We need the conductor that joins a power module's minus terminal to the underside of a thyristor. It carries 250 A rms, and 3.2 kA for 10 ms in a fault, and passes the chip's 256 W down into an alumina plate.

The datum is the middle of the plate's upper face, with x lengthwise. The plate is 61 x 28 x 0.63 mm and has 0.3 mm copper on its other face. Two parts are soldered on top, at up to 300 °C, and it must stay fixed:
- a 17 mm square spacer under the chip, centred at (16.5, 3.3)
- the terminal's foot, x 17 to 29, y -12.8 to -8.9.

The next track ends at x 6.5. A gate pad covers x 26.7 to 29.3, y 2.8 to 12.8. Either may differ from this conductor by 1,200 V. Each piece may stray 0.2 mm in assembly, and 0.5 mm must still remain between them. Leave at least 1 mm of plate bare at its edges. We make 40,000 a year.

This conductor has to carry current sideways and heat downwards, and keep clear of two neighbours. It is blanked from oxygen-free copper foil and brazed to the plate, so the joint stays solid at 300 °C.

The outline is 21.8 x 25.6 mm, which puts the whole spacer and the foot on copper. A notch of 3.6 x 11 mm goes round the gate pad. The gaps to pad and next track are 1 mm. If both pieces stray 0.2 mm towards each other, 0.6 mm is left. The bare margin at the plate's edges is 1.2 mm.

The foil is 0.3 mm thick, like the copper on the other face, so both pull about equally on the ceramic as it cools. Directly between foot and spacer the current has 8 x 0.3 = 2.4 mm² over 3.7 mm. Hot, that loses 250² x 0.000023 x 3.7 / 2.4 = 2.2 W. The surge is to be tested. Corners are rounded to 0.5 mm, as sharp ones would concentrate the electric field.

The part in OpenSCAD (millimetres):

```openscad
// Minus track.

$fn = 96;

CERAMIC_L = 61;
CERAMIC_W = 28;
FOIL_T = 0.3;
FOIL_R = 0.5;
MARGIN = 1.2;
TRACK_GAP = 1;
COPPER_X = CERAMIC_L / 2 - MARGIN;
COPPER_Y = CERAMIC_W / 2 - MARGIN;
CHIP = 18;
CHIP_X = 16.5;
PAD_W = 2.6;
PAD_L = 10;
INNER_X = CHIP_X - CHIP / 2;
OUTER_X = COPPER_X - PAD_W - TRACK_GAP;
STEP_Y = COPPER_Y - PAD_L - TRACK_GAP;
MINUS_TRACK = [
    [INNER_X, -COPPER_Y],
    [COPPER_X, -COPPER_Y],
    [COPPER_X, STEP_Y],
    [OUTER_X, STEP_Y],
    [OUTER_X, COPPER_Y],
    [INNER_X, COPPER_Y]
];

// Flat foil with every corner rounded, inner and outer
module flat(outline, radius, thickness) {
    linear_extrude(height = thickness)
        offset(r = radius)
            offset(r = -2 * radius)
                offset(delta = radius)
                    polygon(outline);
}

flat(MINUS_TRACK, FOIL_R, FOIL_T);
```
